At each rear corner of a robot's lower body something has to hold up the end of a horizontal 25 × 25 mm rail, and give two cover sheets a place to be screwed to.

Datum is the floor sheet. The rail's underside is 273.5 mm above it. The side cover lies against the outer face, with M5 screws at 66.75 and 206.75 mm up. The rear cover lies against the back face, with M5 screws at 31.75 and 241.75 mm up. All four screws must go in from outside, since nobody can reach behind once the drives are in, and the covers come off for service.

The rail brings down about 12 kg of electronics box and rack, in jolts of up to 3 g. There are 40 mm of free room inward from both covers. Mud splashes in here. Left and right are needed, 40 pieces a year in all.

Load hardly matters: 12 kg at 3 g is 350 N, which on the 177 mm² of a 25 × 25 × 2 tube is 2 MPa. What counts is two flat faces at a right angle, and a wall that holds a thread. Square tube in S235 gives both, and at 25 mm it matches the rail it carries.

It is sawn to 273.5 mm and welded at floor and rail. A 2 mm wall is too thin to tap for M5, so each screw gets a countersunk rivet nut, set from outside. Its hole is 7 mm, with a countersink that lets the head lie flush under the cover. Each hole goes through one wall only.

Both pairs of holes lie evenly about the middle, 136.75 mm up. Turned end for end, the same piece serves the other corner, so one drilling jig is enough. Powder coat follows welding, before the nuts go in.

CAD program (FreeCAD, mm):

```python
"""Rear upright."""

import FreeCAD as App
import Part
from FreeCAD import Vector

SIDES = (-1, 1)  # here: below and above the middle
WALL = 2
TUBE_R = 3
BIG = 40
SMALL = 25
RAIL_Z = 290
RAIL_TOP = RAIL_Z + BIG / 2
FLOOR_T = 1.5
FLOOR_Z = RAIL_TOP + FLOOR_T
DECK_Z = 610
UPRIGHT_MIDDLE = (FLOOR_Z + DECK_Z - SMALL) / 2  # its holes are symmetric, so it serves both sides
WALL_SCREW_Z = [UPRIGHT_MIDDLE + s * 70 for s in SIDES]
BACK_SCREW_Z = [UPRIGHT_MIDDLE + s * 105 for s in SIDES]
RIVET, RIVET_HEAD = {4: (6, 11), 5: (7, 12), 6: (9, 14), 8: (11, 16)}, 1  # countersunk rivet nuts: hole, length
X, Y, Z = Vector(1, 0, 0), Vector(0, 1, 0), Vector(0, 0, 1)


def rounded_bar(w, h, length, r):
    """Bar along z with rounded long edges."""
    bar = Part.makeBox(w, h, length, Vector(-w / 2, -h / 2, 0))
    return bar.makeFillet(r, [e for e in bar.Edges if abs(e.CenterOfMass.z - length / 2) < 0.001])


def tube(w, h, length, drilled=(), wall=WALL):
    """Square tube along z. Holes are (z, d, way): countersunk, through only the wall that way."""
    part = rounded_bar(w, h, length, TUBE_R - WALL + wall)
    part = part.cut(rounded_bar(w - 2 * wall, h - 2 * wall, length, TUBE_R - WALL))
    for z, d, way in drilled:
        part = part.cut(Part.makeCylinder(d / 2, w, Z * z, way))
        sink = Z * z + way * (w / 2 - RIVET_HEAD)
        part = part.cut(Part.makeCone(d / 2, d / 2 + 2 * RIVET_HEAD, 2 * RIVET_HEAD, sink, way))
    return part


nuts = [(z, Y) for z in WALL_SCREW_Z] + [(z, X) for z in BACK_SCREW_Z]

result = tube(SMALL, SMALL, DECK_Z - SMALL - FLOOR_Z, [(z - FLOOR_Z, RIVET[5][0], way) for z, way in nuts])
Part.show(result)
```
